- **Purpose:** the small wheel on a toy's handset with which a child steers, using finger and thumb.
- **Datum:** its axis, and the top of the handset's fixed collar (10.8 mm across); heights upward.
- **Stem:** comes up through the collar. From 0 to 4 mm it is 7 mm round with two flats 5.2 mm apart, and it has a pilot for a 2.6 x 8 pan-head screw from above. Screw head: 4.9 mm across, 2.2 high.
- **Motion:** 30 degrees each way to stops on the stem's other end. A spring brings it back, with about 12 N mm at the middle, so it must not rub on the collar. The stem has end play: it can rise 0.1 mm, and nothing beneath holds it up.
- **Torque:** up to 0.2 N m against a stop.
- **Room:** behind the wheel the deck climbs at 45 degrees, from 16 mm off the axis and 2 mm below the datum to 23 mm off and 5 mm above. Drive keys in front end 3 mm below the datum.
- Dry rooms, sticky hands, 0.9 m drops. 100,000 are needed a year.

The torque goes through the stem's two flats. 0.2 N m on a lever of about 3.1 mm is 65 N on each, over roughly 2.3 x 3.8 mm: 7 MPa on average and about twice that at the edge. Moulded ABS carries this.

The rim is 36 mm across and 4.4 mm thick, centred 6 mm above the datum. There it clears the sloping deck by more than 3 mm and leaves the keys free. Three spokes join it to the hub, and ten small beads in two groups give grip.

The hub's underside is drawn 0.2 mm above the collar, but nothing holds the stem at that height: the wheel can sink until its hub lies on the collar. So it does rub there, against the brief, though lightly. Wheel, stem and screw weigh about 5 g, or 0.05 N; with a friction of 0.4 at a radius of 4.6 mm, that takes 0.1 N mm of the spring's 12, and the wheel still comes back. To keep it off the collar, two things must change: the handset's lower half needs a post, up through a hole in the switch board, that ends 0.3 mm under the stem, and the hub's underside must start 0.8 mm above the collar, not 0.2. That leaves 0.5 mm between them for moulding errors and tilt when the stem rests on the post. The flats then bear over 3.2 mm of height, at 9 MPa on average, which ABS still carries. The wheel's socket has 0.1 mm of play a side on the stem. Above it, a 1.6 mm floor takes the screw, whose head sinks into a 5.4 mm well.

The mould parts round the middle of the rim, so rim, spokes, socket and well all release without slides.

CAD program (build123d, mm):

```python
"""Steering wheel. z = 0 is the middle of the rim."""

from math import atan2, cos, degrees, hypot, radians, sin, tan
from build123d import *

FINE_DRAFT = 0.6  # ribs, bosses and bores
CLEAR = 2.9
WELL = 5.4
STEER_Z = 52
STEER_D = 36
STEER_RIM = 2.2
STEER_HUB = (10, 12)
CAM_SHAFT = 7.4
CAM_FLAT = 5.2
COLLAR_Z = 46


def outline(points):
    with BuildSketch() as sketch:
        with BuildLine():
            for a, b in zip(points, [*points[1:], points[0]]):
                if len(b) == 4:
                    ThreePointArc(a[:2], b[2:], b[:2])
                else:
                    Line(a[:2], b[:2])
        make_face()
        for u, v, radius in (p for p in points if len(p) == 3):
            fillet(sketch.vertices().sort_by_distance((u, v, 0))[0], radius)
    return sketch.sketch


def shapes(*items, pair=False):
    """Discs (u, v, d), rectangles (u, v, w, h[, r]) and outlines; pair adds their mirror images."""
    with BuildSketch() as sketch:
        for item in items:
            if isinstance(item, list):
                add(outline(item))
                continue
            with Locations(item[:2]):
                if len(item) == 3:
                    Circle(item[2] / 2)
                elif len(item) == 4:
                    Rectangle(*item[2:])
                else:
                    RectangleRounded(*item[2:])
        if pair:
            mirror(about=Plane.YZ)
    return sketch.sketch


def slots(*ends, width):
    with BuildSketch() as sketch:
        for (u0, v0), (u1, v1) in ends:
            with Locations(((u0 + u1) / 2, (v0 + v1) / 2)):
                SlotCenterToCenter(hypot(u1 - u0, v1 - v0), width, rotation=degrees(atan2(v1 - v0, u1 - u0)))
    return sketch.sketch


def prism(profile, plane, start, end, taper=0, edge=0):
    """An extrusion that narrows toward its end, whose rim is rounded by edge."""
    if (taper or edge) and len(profile.faces()) > 1:
        return Compound([prism(face, plane, start, end, taper, edge) for face in profile.faces()])
    with BuildPart() as part:
        extrude(profile, abs(end - start), dir=(0, 0, 1))
        if taper:
            draft(part.faces().filter_by(Axis.Z, reverse=True), Plane.XY, taper)
        if edge:
            fillet(part.edges().group_by(Axis.Z)[-1], edge)
        if end < start:
            mirror(about=Plane.XY, mode=Mode.REPLACE)
    return part.part.moved(plane.offset(start).location)


def along_z(profile, z0, z1, taper=0, edge=0):
    return prism(profile, Plane.XY, z0, z1, taper, edge)


def turned(points, at=(0, 0, 0), way=(0, 0, 1)):
    """A revolve of an outline of (radius, height) about the line from at along way."""
    with BuildPart() as part:
        with BuildSketch(Plane.XZ):
            add(outline(points))
        revolve(axis=Axis.Z)
    return part.part.moved(Plane(at, z_dir=way).location)


def peg(tip, root, d, taper=0):
    """A pin, boss or bore, d across at its tip and wider toward its root."""
    way = Vector(root) - Vector(tip)
    return turned([(0, 0), (d / 2, 0), (d / 2 + way.length * tan(radians(taper)), way.length), (0, way.length)], tip, way)


def ring(at, way, radius, r):
    with BuildPart() as part:
        with Locations(Plane(at, z_dir=way)):
            Torus(radius, r)
    return part.part


def cam_socket(play=0):
    return shapes((0, 0, CAM_SHAFT - 0.4 + 2 * play)) & shapes((0, 0, 10, CAM_FLAT + 2 * play))


HUB_LOW, CAM_TOP = COLLAR_Z + 0.2, COLLAR_Z + 4

r, low, seat = STEER_D / 2 - STEER_RIM, HUB_LOW - STEER_Z, CAM_TOP - STEER_Z
with BuildPart() as wheel:
    Torus(r, STEER_RIM)
    add([along_z(shapes((0, 0, STEER_HUB[0])), 0, 2.2, 2, 0.6), along_z(shapes((0, 0, STEER_HUB[1])), 0, low, 2)])
    spokes = slots(*[((0, 0), (r * cos(radians(a)) * 0.92, r * sin(radians(a)) * 0.92)) for a in (20, 160, 270)], width=3.6)
    add([along_z(spokes, 0, 1.1), along_z(spokes, 0, -1.1)])
    for angle in (a + 11 * k for a in (60, 240) for k in range(-2, 3)):
        way = Vector(cos(radians(angle)), sin(radians(angle)))
        add(ring(way * r, (-way.Y, way.X, 0), STEER_RIM - 0.25, 0.45))
    add([peg((0, 0, seat + 1.6), (0, 0, 3), WELL, FINE_DRAFT), peg((0, 0, low), (0, 0, 3), CLEAR), along_z(cam_socket(0.1), low - 0.1, seat, FINE_DRAFT)], mode=Mode.SUBTRACT)

result = wheel.part
```
